Lay out the tray on which a drone's battery lies, in a saddle on top of a plastic tank.

Datum: the saddle's floor on the aircraft's centre line, nose to −y. The saddle is 176 mm wide. Four M4 threads are at x ±76, y −78 and 118.

The battery is 142 mm wide, 78 high and 4.2 kg, with its lower long edges rounded to 6 mm. It lies from y −92 to 136, but between x ±50 the lowest 5 mm of its front are set back to y −87. It slides in from the nose, often with gloves on. It rests on two foam strips, 12 × 196 mm and 2 mm thick under load, at x ±56, y 24.

Two straps, 25 × 2 mm, hold it down. They run under the tray at y −8 and 88, in channels 30 mm wide and 4 mm deep in the saddle, and rise beside the battery. Two flat bars, flush with the saddle at y ±46, must be kept from lifting.

A hard landing presses with 125 N. Hosed down; 300 a year.

The straps hold the battery down, so the tray has to guide it and stop it. One sheet of 5052, 2 mm thick, does this with four bent lips; the alloy takes a 3 mm bend radius without cracking.

The front lip is a ramp at 30°. Its tip stands about 3 mm above the battery's underside, so the battery is lifted over it and cannot slide out while the straps are open. Side guides flare at 60°, with their front corners cut off to steer the battery in, and pass its rounded edges with 0.6 mm of play. A square lip stops it at the rear.

The floor is 162 × 248 mm and lies over the two bars. Slots at x ±72 let the straps rise close to the battery. Two windows save weight and leave metal under the foam strips. Laser cutting makes all openings in one pass, and tumbling takes off the sharp edges before anodising.

CAD program (build123d, mm):

```python
"""Battery tray. The battery slides in over a low ramp, between two flared guides, up to a stop."""

import math
from build123d import *

DRAFT = 0.7
M4_CLEAR = 4.5
GASKET_SQUEEZED = 2
TRAY_T, SHEET_T, BEND_R = 2, 3, 3
TRAY_W, TRAY_Y, TRAY_SCREW_X, TRAY_SCREW_Y = 162, (-102, 146), 76, (-78, 118)
TRAY_RAMP, TRAY_GUIDE, TRAY_STOP = (10, 30), (26, 60), (14, 90)  # length and angle of the front, side and rear lips
BATTERY = (142, 228, 78)
BATTERY_Y = -92
BATTERY_EDGE_R = 6
STRAP_Y, STRAP_W, STRAP_T = (-8, 88), 25, 2


def polar(r, angle):
    return (r * math.cos(math.radians(angle)), r * math.sin(math.radians(angle)))


def outline(points, radius=0, inset=0):
    with BuildSketch() as sketch:
        Polygon(*points, align=None)
        if inset:
            offset(amount=-inset, kind=Kind.INTERSECTION)
        if radius:
            fillet(sketch.vertices(), radius)
    face = sketch.face()
    return face if face.normal_at().Z > 0 else -face


def oblong(w, h, radius=0, at=(0, 0)):
    return outline([(at[0] + x * w / 2, at[1] + y * h / 2) for x, y in ((1, -1), (1, 1), (-1, 1), (-1, -1))], radius)


def drafted(face, z0, z1, draft=DRAFT):
    """A prism from z0 to z1 that narrows toward z1."""
    face = face.moved(Location((0, 0, z0)))
    return Solid.extrude_taper(face if z1 > z0 else -face, (0, 0, z1 - z0), draft)


TRAY_HOLES = [(x, y) for x in (-TRAY_SCREW_X, TRAY_SCREW_X) for y in TRAY_SCREW_Y]


def bent_strip(points, width, plane, t=SHEET_T):
    """Sheet along a line of corner points, which lies in the plane and runs through the middle of the sheet."""
    with BuildPart() as strip:
        with BuildSketch(plane):
            with BuildLine():
                FilletPolyline(*points, radius=BEND_R + t / 2)
                offset(amount=t / 2, side=Side.BOTH)
            make_face()
            for end, near in ((points[0], points[1]), (points[-1], points[-2])):
                way = Vector(end) - Vector(near)
                with Locations(Location(end, math.degrees(math.atan2(way.Y, way.X)))):
                    Rectangle(t, 2 * t, align=(Align.MIN, Align.CENTER), mode=Mode.SUBTRACT)
        extrude(amount=width / 2, both=True)
    return strip.part


TRAY_PLAY, TRAY_STOP_W, TRAY_GUIDE_Y, TRAY_GUIDE_L, TRAY_GUIDE_LEAD = 0.6, 70, 40, 54, 18
TRAY_WINDOWS = [(0, -30, 96, 86), (0, 74, 96, 90)]


def lip_corner(edge, radius, angle):
    """Where a lip's middle line leaves the floor's, for it to pass the battery's rounded lower edge with play."""
    above = TRAY_T / 2 + GASKET_SQUEEZED + radius
    return edge - radius + (radius + TRAY_PLAY + TRAY_T / 2 - above * math.cos(math.radians(angle))) / math.sin(math.radians(angle))


TRAY_STOPS = (-lip_corner(-BATTERY_Y - 3, 0, TRAY_RAMP[1]), lip_corner(BATTERY_Y + BATTERY[1], 0, TRAY_STOP[1]))
TRAY_GUIDE_X = lip_corner(BATTERY[0] / 2, BATTERY_EDGE_R, TRAY_GUIDE[1])


def lipped(corners, first, last):
    """The middle line of the floor between two corners, with a lip at each."""
    (a, b), mid, (u, v), (s, t) = corners, TRAY_T / 2, polar(*first), polar(*last)
    return [(a - u, mid + v), (a, mid), (b, mid), (b + s, mid + t)]


def guide_lead(tip):
    """The corner that is cut off a side guide's front end, so that it steers the battery in; x runs up the guide."""
    front = TRAY_GUIDE_Y - TRAY_GUIDE_L / 2
    return outline([(tip - TRAY_GUIDE_LEAD - 1, front - 1), (tip + 1, front - 1), (tip + 1, front + TRAY_GUIDE_LEAD + 1)])


def tray_plan():
    """The tray's flat floor, notched for its four lips."""
    reach = BEND_R + TRAY_T / 2 + 1.5
    with BuildSketch() as plan:
        add(oblong(TRAY_W, TRAY_Y[1] - TRAY_Y[0], 6, (0, sum(TRAY_Y) / 2)))
        for y, way in zip(TRAY_STOPS, (-1, 1)):
            add(oblong(TRAY_STOP_W + 6, 40, 1, (0, y + way * (20 - reach))), mode=Mode.SUBTRACT)
            add(oblong(40, TRAY_GUIDE_L + 6, 1, (way * (TRAY_GUIDE_X + 20 - reach), TRAY_GUIDE_Y)), mode=Mode.SUBTRACT)
            add([oblong(5, STRAP_W + 2, 1, (way * (BATTERY[0] + STRAP_T) / 2, strap)) for strap in STRAP_Y], mode=Mode.SUBTRACT)
        with Locations(*TRAY_HOLES):
            Circle(M4_CLEAR / 2, mode=Mode.SUBTRACT)
    return plan.face()


def tray_windows():
    return [oblong(w, h, 8, (x, y)) for x, y, w, h in TRAY_WINDOWS]


lead = drafted(guide_lead(TRAY_GUIDE[0]), -TRAY_T, TRAY_T, 0).moved(Pos(TRAY_GUIDE_X, 0, TRAY_T / 2) * Rot(0, -TRAY_GUIDE[1], 0))
with BuildPart() as tray:
    extrude(tray_plan(), TRAY_T, dir=(0, 0, 1))
    add(bent_strip(lipped(TRAY_STOPS, TRAY_RAMP, TRAY_STOP), TRAY_STOP_W, Plane.YZ, TRAY_T))
    add(bent_strip(lipped((-TRAY_GUIDE_X, TRAY_GUIDE_X), TRAY_GUIDE, TRAY_GUIDE), TRAY_GUIDE_L, Plane.XZ.offset(-TRAY_GUIDE_Y), TRAY_T))
    add([lead, lead.mirror(Plane.YZ)], mode=Mode.SUBTRACT)
    extrude(tray_windows(), TRAY_T, dir=(0, 0, 1), mode=Mode.SUBTRACT)

result = tray.part
```
